Two crossed miniature rails guide a bonder's fine table. Their carriages are joined by a 0.3 mm spring strip, which gives in height, so that the rails carry no weight. One block clamps the strip at each carriage.

Heights from the lower carriage's top face:
- Strip: 0 to 0.3 mm. It must stay flat.
- Upper carriage's face: 4 mm, looking down. One block fills the space between it and the strip; the other lies on the strip over the lower carriage.
- Upper rail's underside: 7.5 mm. It passes over the lower carriage's screws.
- Each carriage has four M3 threads, 3 mm deep, at 10 x 15 mm. The screws are M3 x 6, with heads 5.5 mm across and 3 mm high.
- The carriages' centres are 32 mm apart in plan.
- Sideways load: about 6 N.
- One design for both places, 400 a year.

The height decides this part. The carriage faces are 4 mm apart and the strip takes 0.3 mm, so a block 3.7 mm thick keeps the strip flat. Over the lower carriage the same thickness puts the screw heads' tops at 4 + 3 = 7 mm, 0.5 mm under the passing rail. One block therefore serves both places, turned by 90°.

- **Screws:** strip and block use 4 mm of the 6 mm, which leaves 2 mm in threads 3 mm deep.
- **Plan 17 x 22 mm:** the four heads press within the block's outline, 0.75 mm inside its edges. The holes are 3.4 mm.
- **Free strip:** 32 - 11 - 8.5 = 12.5 mm remains between the blocks, enough for it to give in height.

I mill the blocks from 6061 bar and drill them. The load is small, and milling gives the two flat, parallel faces that the strip needs. The corners have a 2 mm radius.

CAD program (build123d, mm):

```python
"""Cross block."""

from functools import cache
from build123d import *

UP = (0, 0, 1)
ADD = Mode.ADD
CUT = Mode.SUBTRACT


def grid(dx, dy, x=0, y=0):
    return [(x + i * dx / 2, y + j * dy / 2) for i in (-1, 1) for j in (-1, 1)]


CROSS_GAP, CROSS_T = 4, 0.3
CARRIAGE_HOLES = grid(10, 15)


def on(at, way=UP, x=None):
    """The place at a point whose z axis points the given way."""
    return Location(Plane(origin=tuple(at), x_dir=x, z_dir=tuple(way)))


def block(x0, x1, y0, y1, z0, z1, r=0, mode=ADD, frame=Location()):
    """A block between its faces; r rounds the edges along z."""
    plane = Plane(frame * Pos((x0 + x1) / 2, (y0 + y1) / 2, z0))
    with BuildSketch(plane) as sketch:
        RectangleRounded(x1 - x0, y1 - y0, r) if r else Rectangle(x1 - x0, y1 - y0)
    return extrude(sketch.sketch, z1 - z0, dir=plane.z_dir, mode=mode)


def boss(d, spots, way, length, mode=ADD):
    with Locations(*[on(at, way) for at in spots]):
        Cylinder(d / 2, length, align=(Align.CENTER, Align.CENTER, Align.MIN), mode=mode)


def drill(d, spots, way, depth):
    boss(d, spots, way, depth, CUT)


def at_z(points, z):
    return [(x, y, z) for x, y, *_ in points]


@cache
def make_cross_block():
    """Clamps an end of the spring strip at its carriage. z = 0 is the face on the strip, 0.3 above the lower carriage's top face."""
    with BuildPart() as piece:
        block(-8.5, 8.5, -11, 11, 0, CROSS_GAP - CROSS_T, 2)
        drill(3.4, at_z(CARRIAGE_HOLES, 0), UP, CROSS_GAP)
    return piece.part


result = make_cross_block()
```
